This is the tail of a plush mouse that circles a pivot in a cat toy. Cats will pull it hard. Datum: the mouse's own axis, x toward the nose; the pivot lies 82 mm to the left of x = 0.

- Anchor: a 2.5 mm dowel at x = −12, inside a hollow core whose cavity has an 8.8 mm radius about x = −10.
- Exit: a slot in the core's rear wall, 6.3 mm wide and 1.6 mm high, which should grip the tail.
- The plush cover ends at x = −23; at least 25 mm of tail must show behind it.
- Fixed columns stand round the track, so no point may come further than 109 mm from the pivot.
- It should match the plush, be soft, and take a 90 N pull.
- 100,000 a year.

A pull on the tail should end at the dowel, not at a stitch. The tail therefore has an eye, 10 mm across with a 3 mm hole, that drops over it. That leaves 3.5 mm of cloth on each side, 7 mm in all, which is more than the 6 mm tail itself. The neck between eye and tail is rounded 2 mm so that a tear has no sharp corner to start from.

The piece is die cut from 2 mm plush. In the 1.6 mm slot it is squeezed by 0.4 mm.

About 32 mm shows behind the cover. The tail runs straight out of the core and then curves 5 mm away from the pivot. Its tip reaches √(52² + 87²) + 3 = 104.4 mm from the pivot, inside the 109 mm limit. Whether the cloth holds 90 N at the eye needs a pull test.

The model, in FreeCAD:

```python
"""Mouse tail. x and y are the mouse's own; z = 0 is the tail's underside, 1 mm below the mouse's axis."""

import math

import FreeCAD as App
import Part
from FreeCAD import Vector

DOWEL_X = -12
TAIL_T = 2
TAIL_W = 6
TAIL_PATH = ((DOWEL_X, 0), (-24, 0), (-52, -5))
TAIL_EYE_D = (10, 3)  # outside, hole
TAIL_NECK_R = 2

eye_d, hole_d = TAIL_EYE_D
root, bend, tip = [Vector(x, y, 0) for x, y in TAIL_PATH]
half_w = TAIL_W / 2

# The arc leaves the straight root at a tangent and ends at the tip
chord = tip - bend
bend_r = chord.Length ** 2 / (2 * (bend.y - tip.y))
centre = bend - Vector(0, bend_r, 0)
across_bend = Vector(0, 1, 0)
across_tip = (tip - centre).normalize()
across_mid = (across_bend + across_tip).normalize()
along_tip = Vector(-across_tip.y, across_tip.x, 0)

root_left = root + across_bend * half_w
root_right = root - across_bend * half_w
bend_left = bend + across_bend * half_w
bend_right = bend - across_bend * half_w
tip_left = tip + across_tip * half_w
tip_right = tip - across_tip * half_w

plan = Part.Wire([
    Part.LineSegment(root_left, bend_left).toShape(),
    Part.Arc(bend_left, centre + across_mid * (bend_r + half_w), tip_left).toShape(),
    Part.Arc(tip_left, tip + along_tip * half_w, tip_right).toShape(),
    Part.Arc(tip_right, centre + across_mid * (bend_r - half_w), bend_right).toShape(),
    Part.LineSegment(bend_right, root_right).toShape(),
    Part.LineSegment(root_right, root_left).toShape(),
])
tail = Part.Face(plan).extrude(Vector(0, 0, TAIL_T))

# An eye that goes over the core's dowel
tail = tail.fuse(Part.makeCylinder(eye_d / 2, TAIL_T, root)).removeSplitter()
neck_x = DOWEL_X - math.sqrt((eye_d / 2) ** 2 - half_w ** 2)
neck_edges = [
    e for e in tail.Edges
    if abs(e.CenterOfMass.x - neck_x) < 0.01 and abs(e.CenterOfMass.z - TAIL_T / 2) < 0.01
]
tail = tail.makeFillet(TAIL_NECK_R, neck_edges)
tail = tail.cut(Part.makeCylinder(hole_d / 2, TAIL_T, root))

result = tail
Part.show(result)
```
